Two identical belt drives open a delivery robot's compartments, and each needs a holder for its gear motor: 6,000 a year. Take as datum the point on the carrying sheet below the pulley's middle, with x along the belt away from the idler, y along the shaft from motor to pulley, and z off the sheet. The shaft lies at z 22.65 and the motor's face at y -21. Its 37 mm gearbox centres on x 7 and extends 68 behind the face with its motor; the face has three M3 threads on a 31 mm circle and a 12 mm boss around the shaft. The pulley side is free from y -14 back to the motor. M4 threads in the sheet wait at x -17 and 30, y -36. One drive moves a door, the other a drawer. Over the door's drive a cover passes 43 above the sheet. At the drawer's, a ledge 24 to 27 above the sheet begins at x 38, and the shut drawer's tray, 36 above the sheet, ends at x -27. In both, a rubber buffer 15 across and 18 high stands at x -33.5, y -28.5. The belt pulls with up to 40 N along x, and must be drawn taut on assembly.

A right angle of 1.5 mm DC01, laser-cut, bent once and zinc plated, is enough for a 40 N pull. The belt pulls parallel to the upright face, the way sheet is stiffest, but 20.25 mm before its middle. The twist of 40 × 20.25 = 810 N mm puts less than 20 MPa of shear in the face, which DC01 bears easily.

The foot runs back under the gearbox, where 4.1 mm is free above the carrying sheet and the foot takes 1.5. Both foot screws lie just outside the gearbox's 37 mm width, so a driver reaches them with the motor in place.

Their holes are slots of 8.5 × 4.5 mm along the belt. The fitter slides the whole bracket to tension it, then tightens both screws. Toward the idler the buffer stops it after 1 mm; away from the idler the slots allow 2.25 mm.

At the drawer's drive a face of full width would have no room for this: its edge at x 38 would touch the ledge, and the slots would take it 2.25 mm further. So the face is cut back to x 34 from 15 mm above the sheet upward, which leaves 1.75 mm to the ledge at the slots' end; the foot keeps its width and slides under the ledge.

The face is 63 mm wide at its foot and 59 mm above the cut, and ends 40.65 mm above the sheet, under the cover. A 12.3 mm hole centres the motor's boss, and three 3.4 mm holes take its screws.

The model, in build123d:

```python
"""Motor bracket."""

import math
from build123d import *

X = Vector(1, 0, 0)
Y = Vector(0, 1, 0)
ON_END = (Align.CENTER, Align.CENTER, Align.MIN)
THIN = 1.5
THICK = 3
BELT_PITCH = 3
BELT_BACK = 0.8
PULLEY_TEETH, CENTRES = 20, 399
PULLEY_R = PULLEY_TEETH * BELT_PITCH / math.tau
DRIVE_GAP = 36  # from the carrying sheet to the door's yoke or the drawer's tray
SHAFT_Z = DRIVE_GAP - THICK - BELT_BACK - PULLEY_R
MOTOR_FACE, MOTOR_OFF, MOTOR_RING = -21, 7, 31
CUT_X, CUT_Z = 34, 15  # the face ends at this x from this height upward, clear of the ledge at the drawer's drive
CLEAR = {3: 3.4, 3.5: 4, 4: 4.5, 5: 5.5, 6: 6.6, 8: 9}


def slope(degrees):
    return math.tan(math.radians(degrees))


def pins(points, way, d, length, draft=0, mode=Mode.ADD):
    """Round bosses that start at the points with the diameter d and narrow by the draft along way."""
    with Locations(*[Plane(p, z_dir=way).location for p in points]):
        if draft:
            Cone(d / 2, d / 2 - length * slope(draft), length, align=ON_END, mode=mode)
        else:
            Cylinder(d / 2, length, align=ON_END, mode=mode)


def holes(points, way, d, depth, draft=0):
    pins(points, way, d, depth, draft, Mode.SUBTRACT)


def folded(along, span, points, thick, radius):
    """Sheet that is bent at right angles about one axis: points give its middle line in the other two coordinates, span its extent."""
    k = [abs(v) for v in along].index(1)
    line = [Vector(*p[:k], span[0], *p[k:]) for p in points]
    ways = [(b - a).normalized() for a, b in zip(line, line[1:])]
    lefts = [along.cross(w) * (thick / 2) for w in ways]
    shifts = [lefts[0], *(a + b for a, b in zip(lefts, lefts[1:])), lefts[-1]]
    section = Face(Wire.make_polygon([p + s for p, s in zip(line, shifts)] + [p - s for p, s in zip(line, shifts)][::-1]))
    for p, shift, a, b in zip(line[1:], shifts[1:], ways, ways[1:]):
        inward = shift * a.cross(b).dot(along)
        for corner, r in ((p + inward, radius), (p - inward, radius + thick)):
            section = section.fillet_2d(r, [section.vertices().sort_by_distance(corner)[0]])
    extrude(section, amount=span[1] - span[0], dir=along)


MOTOR_FEET = [(CENTRES + x, MOTOR_FACE - 15) for x in (-17, 30)]
MOTOR_SCREWS = [(MOTOR_OFF + MOTOR_RING / 2 * math.cos(math.radians(a)), SHAFT_Z + MOTOR_RING / 2 * math.sin(math.radians(a))) for a in (0, 120, 240)]

face, xs = MOTOR_FACE + THIN / 2, (-25, 38)
with BuildPart() as bracket:
    folded(X, xs, [(MOTOR_FACE - 23, THIN / 2), (face, THIN / 2), (face, SHAFT_Z + 18)], THIN, THIN)
    holes([(0, MOTOR_FACE, SHAFT_Z)], Y, 12.3, THIN)
    holes([(x, MOTOR_FACE, z) for x, z in MOTOR_SCREWS], Y, CLEAR[3], THIN)
    with Locations((CUT_X, MOTOR_FACE, CUT_Z)):
        Box(xs[1], THIN, SHAFT_Z + 18, align=(Align.MIN, Align.MIN, Align.MIN), mode=Mode.SUBTRACT)  # room to slide past the ledge
    with BuildSketch():
        with Locations(*[(x - CENTRES, y) for x, y in MOTOR_FEET]):
            SlotOverall(CLEAR[4] + 4, CLEAR[4])  # to tension the belt: 12 N in each run, which the motor's shaft bears
    extrude(amount=THIN, mode=Mode.SUBTRACT)

result = bracket.part
```
